- Holds the front wheel of a robot car and turns with the steering, 45° each way.
- Datum: wheel axle; w runs up the steering axis, which leans back 20°.
- Wheel: 58 diameter, 19 wide over two 608 bearings, whose inner rings are 12.5 across. Only those rings may be touched.
- Axle: 8 mm barrel, 29.5 long under its 13 mm head, closed by a screw with the same head.
- Pivot plate: underside at w 72.5. The neck plates beside it are 16 apart and reach down to w 68.5.
- Stem: an 11 mm spigot comes down to w 57.5. It has a flat 4.2 ahead of its axis, with 1.8 mm screw holes at w 60.5 and 66.
- Worst load: 66 N horizontally rearward at the axle.
- 400 a year, used indoors.

At 400 a year a mould doesn't pay, so the fork is printed in PLA. It lies on its back, so the layers run along the legs that the shock bends.

Each leg is 4.5 x 14.4. Across the axis the load is 66 × cos 20° = 62 N. At the floor of the spigot's pocket, w 57, the section modulus is about 270 mm³, which gives 62 × 57 / 270 = 13 MPa; above it the spigot shares the load. The arch stands at w 46, 17 above the tyre.

The legs are 30.2 over all, so the axle's heads pull them onto the bearings before the barrel bottoms. Tapered collars 1.1 high end at 11.4 across and touch only the inner rings.

The socket is 15.4 across and turns between the neck plates with 0.3 each side. Its D-shaped pocket keys the spigot, with 0.1 of play and a floor 0.5 below it. Two 2.3 holes in front take tapping screws.

The part in CadQuery (millimetres):

```python
"""Fork."""

import cadquery as cq

PLAY = 0.2  # of the spigot across its pocket, half on each side
SMALL_CLOSE = 2.3
SIDES = (-1, 1)  # left, right
BOTTOM = (True, True, False)
PIVOT_W = 72.5
SPIGOT_D = 11
SPIGOT_END = 57.5
SPIGOT_FLAT = 4.2
END_PLAY = 0.15
FORK_DEPTH, FORK_IN, FORK_LEG, CROWN_W, ARCH_W, SOCKET_D = 14.4, 10.6, 4.5, 57, 46, 15.4
FORK_SCREWS = (60.5, 66)
AXLE_D = 8
FRONT_HALF = 9.5


def spigot_sketch(play):
    """The stem's spigot: it turns in the pivot plate, and its flat keys it to the fork."""
    return (
        cq.Sketch()
        .circle(SPIGOT_D / 2 + play)
        .push([(-SPIGOT_FLAT - play - SPIGOT_D / 2, 0)])
        .rect(SPIGOT_D, SPIGOT_D, mode="s")
        .reset()
    )


r, outer, top = FORK_DEPTH / 2, FORK_IN + FORK_LEG, PIVOT_W - END_PLAY / 2

arch = (
    cq.Workplane("XY")
    .box(FORK_DEPTH, 2 * FORK_IN, ARCH_W, centered=BOTTOM)
    .edges("|X and >Z")
    .fillet(8)
)
part = (
    cq.Workplane("XY")
    .box(FORK_DEPTH, 2 * outer, CROWN_W, centered=BOTTOM)
    .edges("|X and >Z")
    .fillet(13)
    .cut(arch)
)
for side in SIDES:
    leg_end = cq.Workplane("XZ", origin=(0, side * FORK_IN, 0)).circle(r).extrude(-side * FORK_LEG)
    part = part.union(leg_end)

socket = cq.Sketch().circle(SOCKET_D / 2).rect(FORK_DEPTH, 2 * SOCKET_D, mode="i")
part = part.union(
    cq.Workplane("XY", origin=(0, 0, CROWN_W - 4)).placeSketch(socket).extrude(top - CROWN_W + 4)
)

for side in SIDES:  # collars that bear on the bearings' inner rings
    collar = cq.Solid.makeCone(
        6.8, 5.7, FORK_IN - FRONT_HALF, cq.Vector(0, side * FORK_IN, 0), cq.Vector(0, -side, 0)
    )
    part = part.union(cq.Workplane(obj=collar))

# the spigot stays off the floor, and the two screws set the end play
part = part.cut(
    cq.Workplane("XY", origin=(0, 0, top))
    .placeSketch(spigot_sketch(PLAY / 2))
    .extrude(SPIGOT_END - 0.5 - top)
)
part = part.newObject(part.faces(">Z").val().innerWires()[0].Edges()).chamfer(0.3)

part = part.cut(cq.Workplane("XZ").circle(AXLE_D / 2 + 0.15).extrude(outer, both=True))
part = part.cut(
    cq.Workplane("YZ")
    .pushPoints([(0, w) for w in FORK_SCREWS])
    .circle(SMALL_CLOSE / 2)
    .extrude(-r)
)

result = part
```
